- Job: carries one corner of a floor-standing milling machine on its levelling foot.
- Above it: the underside of a base tube, 101.6 mm square with a 4.76 mm wall and outer corners of radius 9.5 mm. The foot's axis lies on the tube's centre line, 30 mm from its end. The lower wall has a 25 mm hole there.
- Beside it: a sheet-steel end panel, which lies flat against the tube's end and reaches 20 mm below the tube.
- Through it: an M24 × 3 stud, turned to set the height. A nut, 36 mm across flats, then locks the stud against the part's lower face.
- Load: 4.7 kN, when the 960 kg of machine and bar rock on two opposite feet.
- Room: at most 30 mm below the tube, so that the foot keeps its adjustment.
- Coolant drips on it.
- 600 a year.

The stud needs a thread that the tube can't give: a 4.76 mm wall holds about one and a half turns of 3 mm pitch. A 19.05 mm plate of S235 holds six, and it welds to the tube.

At 4.7 kN the thread sees about 4,700 / (π × 22 × 19) = 3.6 MPa in shear, so thickness is no problem. It also leaves 11 mm of the permitted height unused.

The plate is laser-cut to 60 × 80 mm, then drilled and tapped M24 in the middle. The 60 mm runs along the tube and ends flush with it, since the axis is 30 mm from the end. The 80 mm lies across, and stays on the 82.6 mm flat between the tube's rounded corners. The lock nut bears on the plate over its whole face. Corners have a 5 mm radius.

Fillet welds run along the other three sides. The flush end gets none, because a bead there would hold the end panel off. After welding, the plate is painted with the bed against the coolant, with its thread plugged.

The part in CadQuery (millimetres):

```python
"""Foot pad. The origin is on the foot's axis, in the lower face; the upper face meets the tube, which runs along X."""

import cadquery as cq

PLATE_19 = 19.05
FOOT_STUD = 24
FOOT_PAD = (60, 80)


def make_foot_pad():
    return (
        cq.Workplane("XY")
        .rect(*FOOT_PAD)
        .extrude(PLATE_19)
        .edges("|Z")
        .fillet(5)
        .faces(">Z")
        .workplane(origin=(0, 0, PLATE_19))
        .hole(FOOT_STUD)
    )


result = make_foot_pad()
```
